- One of four that hang a press's hot plate from its load plate and let it be levelled.
- Datum: back of the aluminium hot plate, tapped M8, 14 mm deep.
- Load plate: underside at 27.5 mm, 10 mm thick, 9.5 mm hole. On top come a 1.6 mm washer and an M8 lock nut, 8 mm high.
- Round the stud, between the plates: a die spring, 12.5 mm bore, 32 mm free length, 297 N/mm. It needs guiding.
- Under overload the plates may close by 2 mm, then must meet a solid stop.
- Tension: 1.34 kN from the set spring.
- About 180 °C at the lower end.
- 6,000 a year.

Three jobs fall on one axis: hold, guide the spring and stop the overload. A turned, shouldered stud does all three, in zinc-plated free-cutting steel.

The shoulder is 12 mm in diameter, a close guide for the spring's 12.5 mm bore, and 25.5 mm long. The load plate sits at 27.5 mm, so it meets the shoulder after 2 mm.

Below the shoulder, 12 mm enters the hot plate. The first 2 mm is relieved to 6.2 mm so that the shoulder seats flat; there the spring's pull gives 44 MPa.

Above it, 25 mm of M8 shank leaves the top 3.4 mm proud of the nut. Its first 9 mm is plain, through most of the load plate. The nut can still start on the thread while the spring is at its free length.

CAD program (CadQuery, mm):

```python
"""Stud."""

import cadquery as cq

PLATEN_H = 24
FLOAT_FREE = 32
FLOAT_SET = 4.5
FLOAT = 2
LOAD_Z = PLATEN_H + FLOAT_FREE - FLOAT_SET
STUD_D = 12
STUD_IN = 12
STUD_OUT = 25
RELIEF = (6.2, 2)
STUD_L = LOAD_Z - FLOAT - PLATEN_H

stud = (
    cq.Workplane("XY", origin=(0, 0, -STUD_IN))
    .circle(4)
    .extrude(STUD_IN + STUD_L + STUD_OUT)
    .faces("<Z or >Z")
    .edges()
    .chamfer(0.8)
)
stud = stud.union(cq.Workplane("XY").circle(STUD_D / 2).extrude(STUD_L))
stud = stud.cut(
    cq.Workplane("XY").circle(STUD_D / 2).circle(RELIEF[0] / 2).extrude(-RELIEF[1])
)

result = stud
```
